Two table drives on each machine need a lid over rails and belt, to keep out falling screws; that makes 400 lids a year. Heights count from the bed of the rails. The lid rests at 27 mm on two end blocks whose inner faces are 890 mm apart. M3 threads in the blocks lie 56 mm to each side of the middle line, 906 mm apart along it. The table's underside passes over the lid at 33 mm. Below it runs a saddle with its back at 25.5 mm, and nylon pads on that up to 26.5 mm. The saddle has clearance grooves down to 21 mm, from 40.5 to 49.5 mm and from 62 to 72 mm off the middle; the end blocks are cut down to 22 mm from 41 to 49 mm and beyond 62 mm off the middle. The two rails stand 45 mm to each side of the middle line and reach up to 10 mm; the belt runs between them and reaches up to 18 mm. Beyond the rail blocks, which end 61 mm off the middle, the saddle's underside is at 16 mm. Operators will lean on the lid.

Only 6 mm lies between the end blocks' tops and the moving table, and the lid spans 890 mm. A flat 3 mm plate would sag about 4 mm under its own weight, taken as simply supported. The grooves below leave room for ribs, so I use a ribbed section and extrude it in 6061. The same section runs the full 922 mm.

The skin is 3 mm thick and 133 mm wide, which leaves 3 mm under the table. Two ribs, 6 mm wide, and two edge lips, 3 mm wide, reach 4.5 mm down. They raise the section's second moment from about 300 to 1,380 mm⁴ and cut the sag to about 1 mm.

That is still more than the 0.5 mm over the pads. So near mid-span, or under a hand close beside the table, the lid rides on the pads, and the ribs stay 1 mm clear of their grooves. Farther from the saddle the pads help little: taken as simply supported, the lid needs only about 50 N at mid-span to bend until its skin lies on the belt, 9 mm down. The ribs are then still 3.5 mm above the rails, so the belt takes whatever more the operator leans on it. The stress is about 50 MPa, against a yield of some 240 MPa for 6061-T6, so the lid springs back, but as drawn it must not be leaned on.

The saddle's grooves leave no room for deeper ribs, so the bed must get two aluminium angles, 15 x 15 x 3 mm, screwed down between the end blocks: one upright under each edge lip, its foot turned outward. They pass 1 mm under the saddle and stop the lips 7.5 mm down, at about 40 N, with 1.5 mm left over the belt. Of that, 300 N on the middle of the skin, spread over 130 mm of its length, takes about 0.7 mm. The pads will wear.

After sawing, only four screw holes and the broken end edges remain to be made.

The model, in CadQuery:

```python
"""Y cover."""

import cadquery as cq


def grid(us, vs):
    return [(u, v) for u in us for v in vs]


def both(half, middle=0):
    return (middle - half, middle + half)


CLEAR = {3: 3.4, 4: 4.5, 5: 5.5, 8: 9, 10: 11}
EDGE_BREAK = 0.25
Y_ENDS = (-464, 474)
Y_COVER_SCREWS = grid([16], both(56))
Y_COVER_IN = 8
Y_COVER_W = 133
Y_COVER_T = 3
Y_COVER_RIB = both(3, 45)
Y_COVER_LIP = 4.5


def mirrored(half):
    """A whole outline from its right half."""
    return half + [(-u, v) for u, v in reversed(half)]


Y_COVER_SECTION = mirrored([(Y_COVER_RIB[0], 0), (Y_COVER_RIB[0], -Y_COVER_LIP), (Y_COVER_RIB[1], -Y_COVER_LIP), (Y_COVER_RIB[1], 0),
                            (Y_COVER_W / 2 - 3, 0), (Y_COVER_W / 2 - 3, -Y_COVER_LIP), (Y_COVER_W / 2, -Y_COVER_LIP), (Y_COVER_W / 2, Y_COVER_T)])


def make_y_cover(edge=EDGE_BREAK):
    """Ribbed underneath; pressed down near the saddle, it rides on the saddle's nylon pads. z = 0 is the skin's underside, 27 mm above the bed of the rails."""
    start, end = Y_ENDS[0] + Y_COVER_IN, Y_ENDS[1] - Y_COVER_IN
    screws = [(x, y) for u, y in Y_COVER_SCREWS for x in (Y_ENDS[0] + u, Y_ENDS[1] - u)]
    cover = (
        cq.Workplane("YZ", origin=(start, 0, 0))
        .polyline(Y_COVER_SECTION)
        .close()
        .extrude(end - start)
        .edges("|X and (not >Z)")
        .fillet(0.5)
        .edges("|X and >Z")
        .fillet(2)
    )
    if edge:
        cover = cover.faces("<X or >X").edges().chamfer(edge)
    return (
        cover.copyWorkplane(cq.Workplane("XY", origin=(0, 0, Y_COVER_T)))
        .pushPoints(screws)
        .hole(CLEAR[3], Y_COVER_T)
    )


result = make_y_cover()
```
